A ball screw raises and lowers a parallel quill, and the part between them is yours. Datum: the quill's axis and the upper face of the ball nut's flange. The screw stands 37 mm away.

- Ball nut: Ø24 body rising 28 mm above its flange; four M4 screws come from below on Ø32, at 30°, 150°, 210° and 330° from the line through both axes.
- Quill: Ø14, turning in a pair of 12 × 24 × 6 bearings whose lower face is at 4.2 mm. The inner rings, up to Ø16, must turn freely.
- A Ø42 cap clamps the outer rings from above with four M3 on Ø33, at 45°. The rings must stand 0.2 mm proud.

Thrust reaches 450 N in work and about 2.2 kN in a crash. At the top of the stroke the surrounding cover leaves 45 mm of width. It accelerates with the load, so keep it light. 600 a year.

The two axes must stay parallel, or screw and quill will bind over the stroke. So I mill the part from one piece of 6061-T6 bar and cut both bores in the same set-up.

The outline is a slot shape with 20 mm end radii, 77 × 40 mm. The 40 mm width leaves 2.5 mm to the cover on each side. The thickness is 16 mm: bearings 12 mm high, seated at 4.2 mm, then stand 0.2 mm out of the top for the cap to clamp.

Under that Ø24 seat the bore narrows to 20 mm, which holds the outer ring and clears the inner one. The nut's seat is a plain Ø24 bore right through.

The crash load acts 37 mm from the screw, so 81 N m bend the plate. At the nut's bore only 16 mm of width remains, with a section modulus of 683 mm³. That gives 119 MPa, less than half the yield.

The model, in CadQuery:

```python
"""Lift plate. Rides on the ball nut and carries the quill's top bearings."""

import math
import cadquery as cq

UP = (0, 0, 1)
DOWN = (0, 0, -1)


def tan(degrees):
    return math.tan(math.radians(degrees))


def polar(radius, degrees):
    return (radius * math.cos(math.radians(degrees)), radius * math.sin(math.radians(degrees)))


def circle_of(diameter, angles):
    return [polar(diameter / 2, angle) for angle in angles]


PITCH = {3: 0.5, 4: 0.7, 5: 0.8, 6: 1.0}  # ISO metric coarse
DRILL_POINT = 140
LEAD_IN = 0.5
DIAGONALS = (45, 135, 225, 315)
BEARING_7901 = (12, 24, 6, 16)
SCREW_SPAN = 37
CAP_NIP = 0.2
CAP_SCREWS = circle_of(33, DIAGONALS)
BALL_NUT_D = 24
BALL_NUT_SCREWS = circle_of(32, (30, 150, 210, 330))
LIFT_PLATE_W, LIFT_PLATE_T, LIFT_PLATE_BORE = 40, 16, 20


def blind_taps(spots, origin, way, d, depth):
    """Cutters for blind tapped holes, each with its pilot drill and drill point."""
    drill_d = d - PITCH[d]
    drill_depth = depth + 3 * PITCH[d]
    cutter = (
        cq.Workplane("XZ")
        .polyline([
            (0, 0),
            (d / 2, 0),
            (d / 2, depth),
            (drill_d / 2, depth),
            (drill_d / 2, drill_depth),
            (0, drill_depth + drill_d / 2 / tan(DRILL_POINT / 2)),
        ])
        .close()
        .revolve(360, (0, 0), (0, 1))
        .val()
    )
    return (
        cq.Workplane(cq.Plane(origin, (1, 0, 0), way))
        .pushPoints(spots)
        .eachpoint(lambda loc: cutter.moved(loc))
    )


plate = (
    cq.Workplane("XY")
    .center(SCREW_SPAN / 2, 0)
    .slot2D(SCREW_SPAN + LIFT_PLATE_W, LIFT_PLATE_W)
    .extrude(LIFT_PLATE_T)
    .faces(">Z")
    .workplane(origin=(0, 0, LIFT_PLATE_T))
    .cboreHole(LIFT_PLATE_BORE, BEARING_7901[1], 2 * BEARING_7901[2] - CAP_NIP)
    .faces(">Z")
    .workplane(origin=(SCREW_SPAN, 0, LIFT_PLATE_T))
    .hole(BALL_NUT_D)
)

# lead-ins at the mouths of the bearing seat and the nut seat
plate = (
    plate.edges(cq.selectors.NearestToPointSelector((0, 0, LIFT_PLATE_T)))
    .chamfer(LEAD_IN)
    .edges(cq.selectors.NearestToPointSelector((SCREW_SPAN, 0, 0)))
    .chamfer(LEAD_IN)
)

plate = (
    plate.cut(blind_taps(CAP_SCREWS, (0, 0, LIFT_PLATE_T), DOWN, 3, 7))
    .cut(blind_taps(BALL_NUT_SCREWS, (SCREW_SPAN, 0, 0), UP, 4, 10))
)

result = plate
```
